Four posts guide a sprung wheel box under its top plate and take the springs' push. Heights are measured down from the plate's underside.
- The plate has a recess 38 mm across and 1.5 mm deep; an M6 screw of class 12.9 comes through it from above, tightened to 16 N m.
- A flanged bush, bore 16, lies from 19 to 44 mm. A sleeve, bore 14, lies from 110 to 128 mm. Both rise by up to 10 mm against the post.
- A loose spring seat surrounds the post. Its 14 mm bore opens at 45° to 16 mm at its upper end, 47 mm down. It pushes up with 2.45 kN at rated load and 3.6 kN at full travel.
- An 18 mm washer on an M6 screw at the lower end stops the rebound on the sleeve.

Peak pull puts 78 N m on the joint with the plate. The bores scatter slightly and the plate dishes under load. 1,200 a year.

The joint at the top decides the head. At 16 N m the M6 screw pulls about 16 / (0.2 × 0.006) = 13.3 kN, and the spring adds 2.45 kN. On a full 38 mm face that holds the joint shut to about 76 N m, which is too little. I hollow the face by 0.5 mm inside 30 mm, so that it bears on its rim, and the limit rises to about 120 N m, or 130 N m at full travel.

Below the head, a 15.8 mm journal runs in the bush and a 13.7 mm stem in the sleeve. The play of 0.2 and 0.3 mm allows for bore scatter and the dished plate. A 45° cone between them centres the spring seat and takes its push, so no clip or groove weakens the post.

At the head the journal sees 78,000 / 387 = 200 MPa in bending, which suits 42CrMo4. It is turned with a tailstock's support, the journal induction hardened, and stem, journal and rim ground in one holding. The head ends 6 mm below the plate, 3 mm clear of the bush at full travel.

The part in OpenSCAD (millimetres):

```openscad
/*
Guide post.

z runs up from the post's lower end, so the plate's underside lies at z = 128.
BOX_TOP, COVER_TOP, FLOOR_Z, PLATE_Z, POST_Z and SEAT_Z are heights above the ground.
*/

$fn = 96;
eps = 0.01;

RUN = 0.04;
PITCH = 1;  // M6
BOX_TOP = 135;
BOX_R = 8;
SIDE_H = 100;
FLOOR_Z = BOX_TOP - SIDE_H + BOX_R;
COVER_T = 8;
COVER_TOP = BOX_TOP + COVER_T;
PLATE_GAP = 25;
PLATE_Z = COVER_TOP + PLATE_GAP;
POST_D = 16;
POST_HEAD = 38;
POST_HEAD_T = 7.5;
POST_RIM = 4.5;
POST_FOOT = 27;
POST_SINK = 1.5;
POST_THREAD = 13;
POST_HOLLOW = 30;
POST_HOLLOW_T = 0.5;
// each post runs on through its spring to a sleeve in the floor
STEM_D = 14;
STEM_THREAD = 11;
// room for the scatter of the four bores, and for the posts' splay as the loaded top plate dishes
POST_PLAY = 0.2;
STEM_PLAY = 0.3;
SLEEVE_T = 3;
BUSH_L = 25;
BUSH_T = 6;
POST_Z = FLOOR_Z - SLEEVE_T;
POST_L = PLATE_Z + POST_SINK - POST_Z;
SEAT_GAP = 3;
SEAT_Z = COVER_TOP + BUSH_T - BUSH_L - SEAT_GAP;

STEM = STEM_D - STEM_PLAY;
JOURNAL = POST_D - POST_PLAY;
POST_NECK = POST_L - POST_HEAD_T;
STEM_L = SEAT_Z - POST_Z - (POST_D - STEM) / 2;
JOURNAL_Z = SEAT_Z - POST_Z - (POST_D - JOURNAL) / 2;
STEM_CHAMFER = 1;
NECK_R = 1;
HEAD_CHAMFER = 0.3;

function tap_drill_depth(depth) = depth + 2.5 * PITCH;

// A blind hole down from z = 0, with its drill's 140 degree point; a narrower drill goes on below the thread.
module tapped(d, depth) {
    end = d - PITCH;
    low = tap_drill_depth(depth);
    rotate_extrude()
        polygon([
            [0, -low - end / 2 * tan(20)],
            [end / 2, -low],
            [end / 2, -depth],
            [d / 2, -depth],
            [d / 2, eps],
            [0, eps]
        ]);
}

module post_blank() {
    head_r = (POST_HEAD - RUN) / 2;
    rotate_extrude()
        polygon(concat(
            [
                [0, 0],
                [STEM / 2 - STEM_CHAMFER, 0],
                [STEM / 2, STEM_CHAMFER],
                [STEM / 2, STEM_L],
                [JOURNAL / 2, JOURNAL_Z]
            ],
            [for (a = [180 : -7.5 : 90])
                [JOURNAL / 2 + NECK_R + NECK_R * cos(a), POST_NECK - NECK_R + NECK_R * sin(a)]],
            [
                [POST_FOOT / 2, POST_NECK],
                [head_r, POST_L - POST_RIM],
                [head_r, POST_L - HEAD_CHAMFER],
                [head_r - HEAD_CHAMFER, POST_L],
                [POST_HOLLOW / 2, POST_L],
                [POST_HOLLOW / 2, POST_L - POST_HOLLOW_T],
                [0, POST_L - POST_HOLLOW_T]
            ]
        ));
}

difference() {
    post_blank();
    translate([0, 0, POST_L - POST_HOLLOW_T])
        tapped(6, POST_THREAD);
    rotate([180, 0, 0])
        tapped(6, STEM_THREAD);
}
```
